Each leg of a folding table lamp is a pair of these, one on each side of a hub lug at the top and of a spreader arm at the knee. Measure from the upper pivot.

- Lower pivot: 275 mm away. Both pivots are 4 mm studs.
- The lug is 20 mm wide and the arm 16 mm, each with 0.8 mm washers at its sides, so a pair converges slightly downward.
- Open, the leg leans 23° from upright. Its top should then finish level with the hub's top face, 10 mm above the pivot.
- The leg turns 27° at the hub and about 43° against the arm.
- Load: about 21 N along its length.
- The lamp weighs 2.1 kg at most, so this part must be light.
- It is handled at each folding, in heated rooms with changing humidity.
- 9,000 a year, left and right alike if possible.

Acacia keeps the leg light and suits a piece that is always in the hand. The strip is sawn with the grain along its length, then milled, stained and varnished.

The 21 N load is negligible on a 13 × 17 mm section. The holes govern: 4.5 mm through the 17 mm depth leaves 6.25 mm of wood on each side.

The pair closes by 2 mm a side over 275 mm, or 0.4°. Across 13 mm of thickness that shifts the hole by 0.1 mm, which the 0.5 mm clearance on the stud takes up. Holes can therefore be drilled square.

The top is cut at 23°, so it lies level with the hub when the leg is open. The lower end is rounded about its pivot, so no corner swings out as the arm turns. Long edges have a 1.5 mm radius for the hand. The section is symmetrical, so one piece serves both sides.

CAD program (OpenSCAD, mm):

```openscad
// Slat. Along x from the hub pivot; its top is mitred level with the hub.

$fn = 96;

hub_pivot_r = 40;
spider_pivot_r = 24;
leg_pitch = 275;
arm_pitch = 132;
arm_slope = 21;
slat_w = 17;
slat_t = 13;
wood_edge_r = 1.5;
bolt_hole = 4.5;
lug_drop = 10;
knee_r = spider_pivot_r + arm_pitch * cos(arm_slope);
leg_lean = asin((knee_r - hub_pivot_r) / leg_pitch);
slat_head = lug_drop / cos(leg_lean);

mitre = slat_w / 2 * tan(leg_lean);

// side view: mitred head, round foot and the two bolt holes
module outline() {
    difference() {
        hull() {
            polygon([
                [-slat_head - mitre, -slat_w / 2],
                [leg_pitch, -slat_w / 2],
                [leg_pitch, slat_w / 2],
                [-slat_head + mitre, slat_w / 2]
            ]);
            translate([leg_pitch, 0])
                circle(d = slat_w);
        }
        for (x = [0, leg_pitch])
            translate([x, 0])
                circle(d = bolt_hole);
    }
}

module slat() {
    intersection() {
        translate([-slat_w, 0, 0])
            rotate([90, 0, 90])
                linear_extrude(height = leg_pitch + 2 * slat_w)
                    offset(r = wood_edge_r)
                        offset(delta = -wood_edge_r)
                            square([slat_t, slat_w], center = true);
        rotate([90, 0, 0])
            linear_extrude(height = 2 * slat_t, center = true)
                outline();
    }
}

slat();
```
